A small tension spring returns a gauge's plunger, and its fixed end needs a post to hook on. The post stands square on a brass strip 1.2 mm thick, in a hole of 1.6 mm. Measured from the strip's near face, the spring's line lies 2.1 mm out, at right angles to the post, and the moving plunger's surface is 5.2 mm out. The hook is 0.2 mm wire bent to 2 mm inside, and pulls with 0.5 to 1.1 N, many thousands of times. It must not creep along the post. 20,000 a year, running dry inside a closed case.

The hook must stay 2.1 mm from the strip, so the post gets a groove there: 0.8 mm wide and 1.6 mm across, in a body of 2.2 mm. Its walls stand 0.3 mm high, more than the 0.2 mm wire, and the 2 mm hook drops in with room to settle.

I turn it from brass rod, C360. The body is 3.2 mm long and ends 2 mm short of the plunger.

A 1.63 mm peg is pressed into the 1.6 mm hole up to the body's shoulder. It is as long as the strip is thick, so nothing sticks out behind, and its end is tapered to start straight. The load hardly matters: 1.1 N at 2.1 mm bends the peg to 2.3 / 0.42 = 5.5 MPa.

CAD program (CadQuery, mm):

```python
"""Spring anchor."""

import cadquery as cq

TIGHT = 0.03
EDGE = 0.2  # broken edges
GUIDE_X = 7.5
GUIDE_T = 1.2
SPRING_X = 5.4
ANCHOR_D = 2.2
ANCHOR_L = 3.2
ANCHOR_PEG = 1.6
NECK_D = 1.6
NECK_W = 0.8


def neck(d, z):
    """The groove that takes a hook of the return spring."""
    return [(d, z - NECK_W / 2), (NECK_D, z - NECK_W / 2), (NECK_D, z + NECK_W / 2), (d, z + NECK_W / 2)]


ANCHOR_NECK = GUIDE_X - SPRING_X
ANCHOR_OUT = [(ANCHOR_PEG - EDGE, -GUIDE_T), (ANCHOR_PEG + TIGHT, 0.1 - GUIDE_T), (ANCHOR_PEG + TIGHT, 0), (ANCHOR_D, 0)]

outline = [(0, -GUIDE_T), *ANCHOR_OUT, *neck(ANCHOR_D, ANCHOR_NECK), (ANCHOR_D, ANCHOR_L), (0, ANCHOR_L)]

anchor = (
    cq.Workplane("XZ")
    .polyline([(d / 2, z) for d, z in outline])
    .close()
    .revolve(360, (0, 0), (0, 1))
)

result = anchor
```
